A welding robot's carriage runs on two profile rails, and this piece makes the seat for the left one on top of a welded bed beam. The beam is a hollow section 200 mm wide with an 8 mm wall, and its middle lies 20 mm outside the rail's line; the rail is 28 mm wide and 2,120 mm long, and M8 screws hold it every 80 mm from 20 mm off its end, reaching 14 mm below its underside. The seat must come out straight and level with the other rail's although welding distorts the bed, and it bears up to 5 kN down and 2 kN up in a dusty workshop; 100 are needed a year.

The beam's 8 mm wall is too thin to be ground flat, so the seat needs metal of its own. I take a strip of S235, laser-cut 40 mm wide and as long as the rail. That leaves 6 mm beside the rail on each side.

The strip starts 10 mm thick, is welded to the beam, and is then drilled and ground to 9.5 in one setting. The 0.5 mm takes out what distortion remains after the bed has been straightened.

Its 27 M8 threads go right through, so each screw holds over more than its own diameter in the pad alone. If only two screws took the 2 kN of lift, they would see 2,000 / (2 × 36.6) = 27 MPa. The upper edges are broken by 0.4 mm, because hands meet them when the rail is laid.

CAD program (build123d, mm):

```python
"""Left pad, as ground. Its underside on the beam is z = 0; the rail's line is x = -497, with the beam's middle toward -x, and the rail runs from y = -1420 to y = 700."""

import math
from collections import namedtuple
from functools import cache
from build123d import *

ADD = Mode.ADD
CUT = Mode.SUBTRACT
PITCH = {3: 0.5, 4: 0.7, 5: 0.8, 6: 1, 8: 1.25, 10: 1.5, 12: 1.75, 16: 2, 20: 2.5}
LEAD_IN = 0.5
EDGE_BREAK = 0.4
BROKEN = {
    **dict.fromkeys(["Head top", "Head front", "Foot plate", "Pedestal foot", "Left pad", "Right pad", "Arm cover"], ("+Z",)),
    **dict.fromkeys(["Carriage", "Hood side", "Pedestal top", "Stand face", "Stand top", "Head foot", "Head back", "Steady slide"], ("+Z", "-Z")),
    **dict.fromkeys(["Supply tray", "Chain trough"], ("+Y", "-Y", "+Z")),
    "Track guard": ("+X", "-X", "+Y", "-Y", "-Z"), "Positioner bed": ("+Y", "-Y", "-Z"), "Feeder tray": ("+X", "-X", "+Z", "-Z"),
    "Sleeper": ("+X", "-X"), "Hood back": ("+X", "-X", "+Y"), "Head lid": ("-Z",), "Head side": ("-Z",), "Outrigger post": ("-Z",),
}
Cut = namedtuple("Cut", "kind way level spots d depth")
Gear = namedtuple("Gear", "module teeth width bore key backlash")  # backlash: what is taken off each tooth's thickness


def grid(us, vs):
    return [(u, v) for u in us for v in vs]


def box(u0, u1, v0, v1):
    return [(u0, v0), (u1, v0), (u1, v1), (u0, v1)]


def sleeve(bore, outer, start, end):
    return box(bore / 2, outer / 2, start, end)


MIDDLE = [(0, 0)]
SHRINK = 0.06
TRACK_PINION = Gear(2, 30, 22, 32 - SHRINK, 10, 0.015)
BED_MIDDLE = -146
RAIL_OUT = 351
RAIL_Y = (-1420, 700)
RAIL_HOLES = range(-1400, 681, 80)
RAILS = (BED_MIDDLE - RAIL_OUT, BED_MIDDLE + RAIL_OUT)
TRACK_MOTOR = (120, 410)
RACK_HOLES = range(-775, 476, 125)
RACK_LINE = TRACK_MOTOR[0] + TRACK_PINION.module * TRACK_PINION.teeth / 2
PAD_T = 9.5
PAD_X = {-1: (RAILS[0] - 20, RAILS[0] + 20), 1: (RACK_LINE - 4, RAILS[1] + 25)}
DATUM_PINS = grid((RAILS[1] + 17,), range(-1360, 641, 400)) + grid((RACK_LINE + 25,), range(-810, 511, 440))


def point(axis, level, spot):
    u, v = spot[:2]
    return Vector({"X": (level, u, v), "Y": (u, level, v), "Z": (u, v, level)}[axis[-1]])


def toward(way):
    return point(way, -1 if way[0] == "-" else 1, (0, 0))


def plane(axis, level, spot=(0, 0)):
    flat = {"X": Plane.YZ, "Y": Plane.XZ, "Z": Plane.XY}[axis[-1]]
    return Plane(point(axis, level, spot), flat.x_dir, flat.z_dir)


def facing(way, level, spot=(0, 0), turn=0):
    """The place of a round piece whose z points that way."""
    return Plane(point(way, level, spot), plane(way, 0).x_dir, toward(way)).location * Rot(0, 0, turn)


def joined(on, stops):
    """A sketch of points and three-point arcs, joined in turn by lines."""
    edges = []
    for stop, following in zip(stops, stops[1:] + stops[:1]):
        if len(stop) > 1:
            edges.append(Edge.make_three_point_arc(*stop))
        edges.append(Edge.make_line(stop[-1], following[0]))
    return on * Face(Wire(edges))


def outline(on, corners, radius=0):
    """A sketch through corners (u, v) or (u, v, radius)."""
    stops = []
    for before, corner, after in zip(corners[-1:] + corners[:-1], corners, corners[1:] + corners[:1]):
        at, r = Vector(*corner[:2]), corner[2] if len(corner) > 2 else radius
        a, b = (Vector(*before[:2]) - at).normalized(), (Vector(*after[:2]) - at).normalized()
        half = math.radians(a.get_angle(b)) / 2
        stops.append([at + a * (r / math.tan(half)), at + (a + b).normalized() * (r / math.sin(half) - r), at + b * (r / math.tan(half))] if r else [at])
    return joined(on, stops)


def circles(on, spots, d):
    with BuildSketch(on) as sketch:
        with Locations(*spots):
            Circle(d / 2)
    return sketch.sketch


def pad(axis, start, end, corners, radius=0, mode=ADD, taper=0):
    extrude(outline(plane(axis, start), corners, radius), abs(end - start), dir=point(axis, end - start, (0, 0)).normalized(), taper=taper, mode=mode)


def rod(axis, start, end, d, spots=MIDDLE, mode=ADD, taper=0):
    extrude(circles(plane(axis, start), spots, d), abs(end - start), dir=point(axis, end - start, (0, 0)).normalized(), taper=taper, mode=mode)


def spin(section, axis="Z", spot=(0, 0), mode=ADD):
    """Revolves a section of (radius, place along the axis) corners."""
    origin, along, across = point(axis, 0, spot), toward(axis), plane(axis, 0).x_dir
    revolve(outline(Plane(origin, across, across.cross(along)), section), Axis(origin, along), mode=mode)


def drilled_depth(cut):
    """The drill's diameter, and how deep its full diameter goes."""
    if cut.kind == "tap":
        return round(cut.d - PITCH[cut.d] + 0.001, 1), cut.depth + 2 * PITCH[cut.d]
    return (round(cut.d - 0.2, 1), cut.depth + 1) if cut.kind == "ream" else (cut.d, cut.depth)


@cache
def hole_form(kind, d, depth):
    """The room that a round feature takes, under z = 0, or above it for a spot."""
    with BuildPart() as form:
        if kind in ("drill", "tap", "ream"):
            core, deep = drilled_depth(Cut(kind, "+Z", 0, MIDDLE, d, depth))
            spin([(0, 0), (0, -deep - 0.3 * core), (core / 2, -deep)] + [(core / 2, -depth), (d / 2, -depth)] * (kind != "drill") + [(d / 2, 0)])
        elif kind == "seat":
            spin([(0, 0), (0, -depth), (d / 2, -depth), (d / 2, -LEAD_IN), (d / 2 + LEAD_IN, 0)])
        elif kind == "chamfer":
            spin([(0, 0), (0, -depth), (d / 2 + LEAD_IN - depth, -depth), (d / 2 + LEAD_IN, 0)])
        elif kind == "boss":
            spin([(d / 2 - LEAD_IN, 0), (d / 2, -LEAD_IN), (d / 2, -depth), (d / 2 + 12, -depth), (d / 2 + 12, 0)])
        elif kind == "groove":
            spin(sleeve(*d, -depth, 0))
        else:
            rod("Z", 0, depth if kind == "spot" else -depth, d)
    return form.solid()


def machine(cuts, frame=Location()):
    """Takes machined faces, seats and holes off the part being built. A face or spot clears what stands above its level."""
    rooms = []
    for cut in cuts:
        on, out = plane(cut.way, cut.level), toward(cut.way)
        if cut.kind == "face":
            rooms.append(Solid.extrude(outline(on, cut.spots), out * (cut.depth + 0.5)))
        elif cut.kind in ("pocket", "notch", "slot"):
            rooms.append(Solid.extrude((outline if cut.kind == "pocket" else slot)(on, cut.spots, cut.d), out * -cut.depth))
        else:
            rooms += [facing(cut.way, cut.level, spot) * hole_form(cut.kind, cut.d, cut.depth) for spot in cut.spots]
    if rooms:
        add([frame * room for room in rooms], mode=CUT)


def slot(on, spots, width):
    """A straight slot between two spots, or a curved one through three."""
    with BuildSketch(on) as sketch:
        if len(spots) == 2:
            SlotCenterPoint((Vector(*spots[0]) + Vector(*spots[1])) / 2, spots[1], width)
        else:
            SlotArc(Edge.make_three_point_arc(*spots), width)
    return sketch.sketch.face()


def cut_edges(part, way):
    """The square edges round the outermost faces and the largest face on one side, and round their windows; screw holes and the start of a bend are left out."""
    out = toward(way)
    flats = part.faces().filter_by(plane(way, 0)).filter_by(lambda face: face.normal_at().dot(out) > 0)
    faces = dict.fromkeys([*flats.group_by(Axis((0, 0, 0), out))[-1], flats.sort_by(SortBy.AREA)[-1]])
    edges = [edge for face in faces for wire in face.wires() if wire.length > 60 for edge in wire.edges()]
    return [edge for edge in edges if any(face.normal_at(edge @ 0.5).dot(out) < 0.5 for face in part.faces() if edge in face.edges())]


def break_edges(piece, sides):
    if sides:
        chamfer(list(dict.fromkeys(edge for way in sides for edge in cut_edges(piece.part, way))), EDGE_BREAK)


def plate(corners, t, radius=0, holes=(), windows=(), cuts=(), broken=()):
    """A flat plate on z = 0. holes: (diameter, spots); windows: (corners, radius); broken: the sides whose edges are broken."""
    with BuildPart() as piece:
        pad("Z", 0, t, corners, radius)
        for d, spots in holes:
            rod("Z", 0, t, d, spots, CUT)
        for window in windows:
            pad("Z", 0, t, *window, CUT)
        break_edges(piece, broken)
        machine(cuts)
    return piece.part


def track_taps(side, level, depth):
    return [Cut("tap", "+Z", level, grid((BED_MIDDLE + side * RAIL_OUT,), RAIL_HOLES), 8, depth)] + [Cut("tap", "+Z", level, grid((RACK_LINE + 13,), RACK_HOLES), 6, depth)] * (side > 0)


def pad_cuts(side, stock=0):
    return track_taps(side, PAD_T + stock, PAD_T + 4) + [Cut("ream", "+Z", PAD_T + stock, DATUM_PINS, 6, PAD_T + 1)] * (side > 0)


side = -1
t = PAD_T
cuts = pad_cuts(-1)
broken = BROKEN["Left pad"]

result = plate(box(*PAD_X[side], *RAIL_Y), t, cuts=cuts, broken=broken)
```
